Wherever something is fixed to the straight stretches of a kneeling frame's 20 mm round tubes, a small seat is needed between round and flat. At six places an M6 screw draws the tube against a 12 mm round end face, which must sit 12.5 mm from the tube's centre and stay on the screw's axis; the clamp is 4.2 kN. At two more, a flat 3 mm ring turns on the same seat under a 6.4 mm blind rivet. That rivet grips 10 mm at most, including the ring and the tube's 3 mm wall. One piece should serve all eight, so 48,000 are needed yearly. It will see water and grit.

At 48,000 a year, a small shape with a hollow on both faces is a die casting. A380 also keeps the clamped stack all metal.

- **Tube side:** a hollow of 10 mm radius, with lips 3 mm high that stop the piece rocking on the tube.
- **Web:** 2.5 mm at its thinnest, which puts the end face at 12.5 mm from the tube's centre.
- **Back:** a socket 12.2 mm wide and 1.2 mm deep pilots the 12 mm end. Its rim, 18 mm across outside, is the flat track for the ring.
- **Rivet grip:** 3 + 1.2 + 2.5 + 3 = 9.7 mm, inside the 10 mm limit.

The hole is 6.6 mm at the socket's floor and clears both screw and rivet. Hole and socket widen away from that floor at 4 degrees, so the die's pins draw out both ways; the outside has 1.5 degrees.

The model, in build123d:

```python
"""Saddle."""

from build123d import *

TUBE_D = 20
CLEAR_HOLE = 6.6  # for the M6 screw or the ring's rivet
SADDLE_D, SADDLE_WEB, SADDLE_LIP = 18, 2.5, 3
SOCKET_D, SOCKET_DEEP = 12.2, 1.2  # in the saddle's back: it pilots the 12 mm round end
DRAFT = 1.5
PIN_DRAFT = 4


def saddle_blank():
    """About its socket's floor, before the tube's seat is cut."""
    with BuildPart() as saddle:
        with BuildSketch(Plane.XY.offset(-SOCKET_DEEP)):
            Circle(SADDLE_D / 2)
        extrude(amount=SOCKET_DEEP + SADDLE_WEB + SADDLE_LIP, taper=DRAFT)
        with BuildSketch():
            Circle(SOCKET_D / 2)
        extrude(amount=-SOCKET_DEEP, taper=-PIN_DRAFT, mode=Mode.SUBTRACT)
        with BuildSketch():
            Circle(CLEAR_HOLE / 2)
        extrude(amount=SADDLE_WEB + SADDLE_LIP, taper=-PIN_DRAFT, mode=Mode.SUBTRACT)
    return saddle.part


with BuildPart() as saddle:
    add(saddle_blank())
    with Locations((0, 0, SADDLE_WEB + TUBE_D / 2)):
        Cylinder(TUBE_D / 2, 2 * SADDLE_D, rotation=(90, 0, 0), mode=Mode.SUBTRACT)

result = saddle.part
```
